Inside a barn robot's feed drum, a plate slides up and down on posts and carries the drum. Measure from the drum's axis, with angles from the robot's left, counterclockwise from above.

- Guide sleeves, 45 mm at the joint: 330 mm at 30° and 150°, 300 mm at 270°.
- Upright roller plates, 12 mm thick with 26 mm tabs: 454 mm at 30°, 150° and 270°, set 2 mm counterclockwise of the ray for the rollers' eccentric pins. Each takes 1.0 kN at 486 mm.
- M10 bolts of the centring rollers: 435 mm at 90°, 210° and 330°, set 2 mm counterclockwise of the ray likewise.
- Drum motor, 81 mm across, hanging down at 467.5 mm and 0°. Its bracket has M8 bolts on 56 by 168 mm.
- Two lift lugs, 10 mm thick with 20 mm tabs, 36 mm apart at the middle.
- Three 8 mm stiffening ribs on top, 36 mm counterclockwise of the 30°, 150° and 270° rays, with 26 mm tabs at 130 and 390 mm.

Cables must pass upward. The turning cage leaves a radius of 541 mm. 400 a year.

The attachments lie on six rays 60° apart, with the motor between two of them. So the plate is a hexagon, 840 mm across its flats, with a corner on each ray and six spokes 100 mm wide. Triangular windows between the spokes let the cables through.

It is laser-cut from 10 mm S235, and every welded neighbour has its slot or hole, so the plate is its own jig. At the 300 mm sleeve the roller load bends the spoke with 1,000 × 0.186 = 186 Nm. Beside the 45.2 mm hole only 55 mm of width is left, which alone would see 204 MPa. That is too near yield, so the ribs have to share the load.

At the motor the rim widens into a pad of 150 by 218 mm. Its 92 mm mouth is open to the outside, so the 81 mm motor can hang in it and shift. The bolts of the bracket and of the centring rollers have tapped holes. Powder coating follows after welding.

The model, in CadQuery:

```python
"""Carrier."""

import math
import cadquery as cq

RING_R = 470
GUIDE_PLAY = 0.3
MODULE = 5
RING_TEETH = 204
PINION_TEETH = 17
TENON_W = 26
TENON_PLAY = 0.2
CLEVIS_TENON_W = 20
POSTS_AT = [(330, 30), (330, 150), (300, 270)]
CARRIER_T = 10
CARRIER_HALF = 420
CARRIER_RIM = 70
SPOKE_W = 100
SPOKE_RIB_T = 8
SPOKE_RIB_OFF = 32
SPOKE_TENONS = (130, 390)
SLEEVE_PILOT_D = 45
CLEVIS_GAP = 26
CLEVIS_T = 10
ROLLER_D = 70
ECCENTRIC = 2
LUG_R = 448
LUG_T = 12
SUPPORTS_AT = (30, 150, 270)
GUIDES_AT = (90, 210, 330)
BRACKET_FOOT = 104
BRACKET_L = 100
BRACKET_BOLTS = (56, 168)
DRUM_MOTOR_D = 81
PINION_X = MODULE * (RING_TEETH - PINION_TEETH) / 2
GUIDE_R = RING_R - GUIDE_PLAY - ROLLER_D / 2


def polar(r, angle):
    return r * math.cos(math.radians(angle)), r * math.sin(math.radians(angle))


def corners(w, l, x=0, y=0):
    return [(x + i * w / 2, y + j * l / 2) for i in (-1, 1) for j in (-1, 1)]


POSTS = [polar(*p) for p in POSTS_AT]


def holes(d, places, angle=0):
    plane = cq.Workplane("XY").transformed(rotate=(0, 0, angle))
    return plane.pushPoints(places).circle(d / 2).extrude(CARRIER_T)


def mortises(w, t, places, angle=0):
    plane = cq.Workplane("XY").transformed(rotate=(0, 0, angle))
    return plane.pushPoints(places).rect(w + TENON_PLAY, t + TENON_PLAY).extrude(CARRIER_T)


CLEVIS_FEET = [(s * (CLEVIS_GAP + CLEVIS_T) / 2, 0) for s in (-1, 1)]

apex, base = SPOKE_W, CARRIER_HALF - CARRIER_RIM
half = (base - apex) * math.tan(math.pi / 6)
window = (
    cq.Workplane("XY")
    .polyline([(apex, 0), (base, -half), (base, half)])
    .close()
    .extrude(CARRIER_T)
    .edges("|Z")
    .fillet(25)
)

bracket_pad = (
    cq.Workplane("XY")
    .center(PINION_X - 25, 0)
    .rect(BRACKET_L + 50, 2 * BRACKET_FOOT + 10)
    .extrude(CARRIER_T)
    .edges("|Z")
    .fillet(15)
)
motor_slot = (
    cq.Workplane("XY")
    .center(PINION_X + 50, 0)
    .slot2D(100 + DRUM_MOTOR_D + 11, DRUM_MOTOR_D + 11)
    .extrude(CARRIER_T)
)

carrier = (
    cq.Workplane("XY")
    .transformed(rotate=(0, 0, 30))
    .polygon(6, 2 * CARRIER_HALF / math.cos(math.pi / 6))
    .extrude(CARRIER_T)
    .edges("|Z")
    .fillet(40)
    .union(bracket_pad)
    .cut(motor_slot)
)
for i in range(6):
    carrier = carrier.cut(window.rotate((0, 0, 0), (0, 0, 1), 60 * i))

carrier = carrier.cut(mortises(CLEVIS_T, CLEVIS_TENON_W, CLEVIS_FEET))
for a in SUPPORTS_AT:
    ribs = [(x, SPOKE_RIB_OFF + SPOKE_RIB_T / 2) for x in SPOKE_TENONS]
    carrier = carrier.cut(mortises(LUG_T, TENON_W, [(LUG_R + LUG_T / 2, ECCENTRIC)], a))
    carrier = carrier.cut(mortises(TENON_W, SPOKE_RIB_T, ribs, a))

carrier = carrier.cut(holes(SLEEVE_PILOT_D + TENON_PLAY, POSTS))
for a in GUIDES_AT:
    carrier = carrier.cut(holes(10, [(GUIDE_R, ECCENTRIC)], a))
carrier = carrier.cut(holes(8, corners(*BRACKET_BOLTS, PINION_X)))

result = carrier
```
